All the mains parts of a storage rack should come out from behind as one unit, and this part carries them. It closes an opening 565 × 110 mm; positions are from the opening's middle, seen from inside. The frame offers M4 nuts at (±273, ±35). The rear edge of a welded cable pan touches the panel's inner face from x -260 to 260, at y -50.5 to -49. On the line y = 3 sit a snap-in mains inlet needing 27.5 × 47.5 mm at x 5, a network coupler needing 16.5 × 20.5 mm at x -235, and a 230 g power supply at x -135 with M3 threads at ±37 and ±31 mm from its middle. A protective cover is screwed on from behind at x -201 and 41, M4. Both snap-in units are made for 1.5 mm sheet. Plugs are pushed in by hand, and earth studs are welded on. Volume: 120 a year.

The snap-in units settle the thickness at 1.5 mm. I choose 304, because it takes the welded earth studs and needs no paint that would insulate them. The panel stays flat, without folds: a single laser cut makes the outline and every opening, so their positions agree. Four screws at its ends hold it, but they can't steady it alone. A plug that takes 50 N at the inlet would bow the 546 mm between them by 50 × 546³ / (192 × 200,000 × 29.8) = 7 mm, even with clamped ends. The cable pan's edge takes the push, and the panel only tilts about it, some 1 mm at the inlet. Nothing backs it when a plug is pulled out: it may then bow those 7 mm, but at about 160 MPa beside the inlet it springs back.

At 561 × 106 mm it leaves a 2 mm gap all round and drops into a welded frame without fitting. The frame screws get 5.5 mm holes, so the panel can shift 0.75 mm any way to meet nuts that moved in welding. Supply and cover need less: 4 mm holes for M3 and 5 mm for M4, half a millimetre of play.

The inlet and coupler openings keep their makers' sizes, since their barbs grip the edge. The cut outline is broken 0.3 mm for the hands that take the unit out.

CAD program (FreeCAD, mm):

```python
"""Mains panel, drawn before its outline is broken 0.3 mm."""

import FreeCAD as App
import Part
from FreeCAD import Vector

TUBE = 38
FRAME_Z = 92
BASE_Z = FRAME_Z + TUBE
SHEET, BEND_R = 1.5, 3
CORNER = SHEET + BEND_R
DECK_Z = (280, 780, 1280)
EDGE = 40
BASE_H = DECK_Z[0] - EDGE - BASE_Z
BASE_MID = BASE_Z + BASE_H / 2
BAY = {"Wide": 565, "Narrow": 295}
SEAM = 2
FLANGE = 20
INSET = 22.5
TAB_HOLES = [(13, -35), (13, 35)]
PANEL_SCREWS = [(s * (BAY["Wide"] / 2 - INSET + x), z) for s in (-1, 1) for x, z in TAB_HOLES]
SHROUD = (220, 88, 75)
SHROUD_X, SUPPLY_X, INLET_X, COUPLER_X = -80, -135, 5, -235
PAN_Z = BASE_Z + CORNER
SHROUD_Z = (PAN_Z + SHEET + BASE_Z + BASE_H) / 2
SUPPLY_HOLES = [(x, y) for x in (-37, 37) for y in (-31, 31)]
INLET_CUT, COUPLER_CUT = (27.5, 47.5), (16.5, 20.5)  # IEC 60320 C14 and IEC 60603-7 units


def row(count, pitch):
    return [(k - (count - 1) / 2) * pitch for k in range(count)]


def feet(cover):
    return [(x, 0) for x in row(2, cover[0] + FLANGE + 2)]


def make_panel(width, height, x=0, y=0):
    return Part.makeBox(width, height, SHEET, Vector(x - width / 2, y - height / 2, -SHEET))


def make_hole(radius, x, y):
    return Part.makeCylinder(radius, SHEET, Vector(x, y, -SHEET))


panel = make_panel(BAY["Wide"] - 2 * SEAM, BASE_H - 2 * SEAM)
mid = SHROUD_Z - BASE_MID
cuts = [make_hole(2.75, x, y) for x, y in PANEL_SCREWS]
cuts.append(make_panel(*INLET_CUT, INLET_X, mid))
cuts.append(make_panel(*COUPLER_CUT, COUPLER_X, mid))
cuts += [make_hole(2, SUPPLY_X + x, mid + y) for x, y in SUPPLY_HOLES]
cuts += [make_hole(2.5, SHROUD_X + x, mid + y) for x, y in feet(SHROUD)]

result = panel.cut(cuts)
Part.show(result)
```
